- Keeps a small motor pushed home in its gearbox. It goes on from behind by hand and must come off again.
- Datum: the motor's front face, distances rearward.
- Motor: flats 15.1 mm apart, rear face at 25, its edge rounded by 1.8 mm, with a round bearing 10 mm across standing 2 mm proud.
- Gearbox collar: flats 17.3 mm apart, ending at 11.5. Each flat has a hook 5 mm wide and 1.6 mm high, from 3.8 to 7.2; the catch face is at 3.8.
- Solder tabs leave one flat at 21.4; their holes start 5.9 mm from the centre line and must stay free.
- Pull: 10 N assumed, a tug on a lead.
- 40,000 needed yearly, indoors.

It has to spring over two hooks and survive being taken off, so polypropylene suits it. Moulded as a U, 0.8 mm thick, it is drawn along its legs, which open by 1 degree. The windows and the small round beads on the legs lie across that draw, so the mould needs a slide at each leg to form them.

Springing a 21 mm leg out by 1.6 mm strains it by 1.5 x 0.8 x 1.6 / 21.2² = 0.4 %. Each leg has a window of 4.2 x 5.6 mm, which runs 0.2 mm past the catch face so that the end drops fully behind the hook.

Near the bend the strap is 9.4 mm wide, which leaves the solder holes open. At the windows it widens to over 11.4 mm, so that about 5.8 x 0.8 mm remains beside each one. 10 N on the two legs is then about 1.1 MPa. A ring at the back fits round the motor's bearing with a 10.2 mm hole and centres the strap.

The model, in build123d:

```python
"""Motor strap. The motor's front face lies at x = -26.5, rearward is -x, and the motor's flats face z."""

from math import radians, tan
from build123d import *

DRAFT = 1
CASE_T = 18.8
HOOK_X = -30.3
MOTOR_X = -26.5
MOTOR_L = 25
TAIL_D = 10
STRAP_T, STRAP_GAP, STRAP_BEND, STRAP_TIP = 0.8, 16.9, 2.5, -27.3
STRAP_W, STRAP_EAR_W, STRAP_EAR_X, STRAP_RING_D = 9.4, 11.4, -36, 14.6
WINDOW_L, WINDOW_W, OVERTRAVEL = 4.2, 5.6, 0.2  # the windows run on past the hooks, so that the ears drop behind them
STRAP_BACK = MOTOR_X - MOTOR_L
STRAP_BEAD_X, STRAP_BEAD_D, STRAP_BEAD_W, STRAP_BEAD_H = -37.5, 5, 0.5, 0.2


def flatted(diameter, flats):
    """A circle with two flats that face y."""
    with BuildSketch() as section:
        Circle(diameter / 2)
        Rectangle(diameter + 1, flats, mode=Mode.INTERSECT)
    return section.sketch


def strap_bow(grow):
    """The strap's U seen across the motor: its inside, or with grow its outside. The legs open by the draft."""
    back = STRAP_BACK - grow
    near = STRAP_GAP / 2 + grow
    far = near + (STRAP_TIP - back) * tan(radians(DRAFT))
    with BuildSketch() as bow:
        Polygon((back, -near), (STRAP_TIP, -far), (STRAP_TIP, far), (back, near), align=None)
        fillet(bow.vertices().group_by(Axis.X)[0], STRAP_BEND + grow)
    return bow.sketch


edge = [(STRAP_BACK - 1, STRAP_W / 2), (STRAP_EAR_X - 2, STRAP_W / 2 + 0.3), (STRAP_EAR_X, STRAP_EAR_W / 2), (STRAP_TIP, STRAP_EAR_W / 2 + 0.2)]
with BuildPart() as strap:
    with BuildSketch(Plane.XZ):
        add(strap_bow(STRAP_T))
        add(strap_bow(0), mode=Mode.SUBTRACT)
    extrude(amount=STRAP_EAR_W, both=True)
    with BuildSketch() as side_view:
        Polygon(*[(x, -y) for x, y in edge], *reversed(edge), align=None)
        fillet(side_view.vertices().group_by(Axis.X)[-1], 1)
    extrude(amount=CASE_T, both=True, mode=Mode.INTERSECT)
    with BuildSketch(Plane.YZ.offset(STRAP_BACK)):  # ring round the motor's rear bearing
        add(flatted(STRAP_RING_D, STRAP_GAP - 2 * STRAP_BEND - 0.2))
    extrude(amount=-STRAP_T)
    with BuildSketch(Plane.YZ.offset(STRAP_BACK)):
        Circle(TAIL_D / 2 + 0.1)
    extrude(amount=-STRAP_T, mode=Mode.SUBTRACT)
    leg = STRAP_GAP / 2 + STRAP_T + (STRAP_BEAD_X - STRAP_BACK) * tan(radians(DRAFT))
    for way in (-1, 1):  # a round bead on each leg
        with BuildSketch(Plane.XY.offset(way * (leg - STRAP_T / 2))):
            with Locations((STRAP_BEAD_X, 0)):
                Circle(STRAP_BEAD_D / 2)
                Circle(STRAP_BEAD_D / 2 - STRAP_BEAD_W, mode=Mode.SUBTRACT)
        extrude(amount=way * (STRAP_T / 2 + STRAP_BEAD_H))
    with Locations((HOOK_X + OVERTRAVEL, 0, 0)):  # windows that catch the hooks
        Box(WINDOW_L, WINDOW_W, 2 * CASE_T, align=(Align.MAX, Align.CENTER, Align.CENTER), mode=Mode.SUBTRACT)

result = strap.part
```
